A nitrogen header runs across a gas panel and gives off a branch at right angles. Design the fitting at that branch.

- Header: two facing tube ends, each 10 mm from the branch axis.
- Branch: one tube end, 10 mm from the header axis.
- All three are 6 mm in diameter with a 0.8 mm wall, lie in one plane, and will be butt-welded. The welder needs 6 mm of straight round end at each, and the weld takes up 0.07 mm of each end's length.
- The deck is 9.5 mm below the axes.
- Design pressure is 10 bar. The gas is high-purity, so the inside must be smooth and easy to rinse.
- 900 a year, too few to pay for a forming die.

Three weld ends within 10 mm of one point leave 4 mm a side for the junction itself. That makes an 8 mm cube with three round stubs, each 6 mm long. The program draws them as they are after welding; each end is cut 0.07 mm longer, 10.07 mm from the centre, and the weld takes that up.

At 900 a year I mill it from 316L bar, which needs only standard cutters and drills. The header bore is 4.4 mm and goes straight through, so flow along the header meets no step. The branch is drilled from its own end to the header axis. Its point stays inside the header bore, so the far wall keeps its full 1.8 mm.

The stubs have the tube's 0.8 mm wall, which lets the weld heat both sides evenly. At 10 bar that wall sees about 2.8 MPa. All passages are open at an end, so electropolishing and rinsing reach them.

CAD program (CadQuery, mm):

```python
"""Short tee."""

import cadquery as cq

TUBE_D = 6
TUBE_WALL = 0.8
STUB = 6
CUBE = 8
SHORT_LEG = CUBE / 2 + STUB
TUBE_BORE = TUBE_D - 2 * TUBE_WALL

branch = SHORT_LEG
leg = SHORT_LEG

body = (
    cq.Workplane("XY")
    .box(CUBE, CUBE, CUBE)
    .union(cq.Workplane("YZ").circle(TUBE_D / 2).extrude(branch))
    .union(cq.Workplane("XZ").workplane(offset=-leg).circle(TUBE_D / 2).extrude(2 * leg))
    .cut(cq.Workplane("XZ").workplane(offset=-leg).circle(TUBE_BORE / 2).extrude(2 * leg))
    .cut(cq.Workplane("YZ").circle(TUBE_BORE / 2).extrude(branch))
)

result = body
```
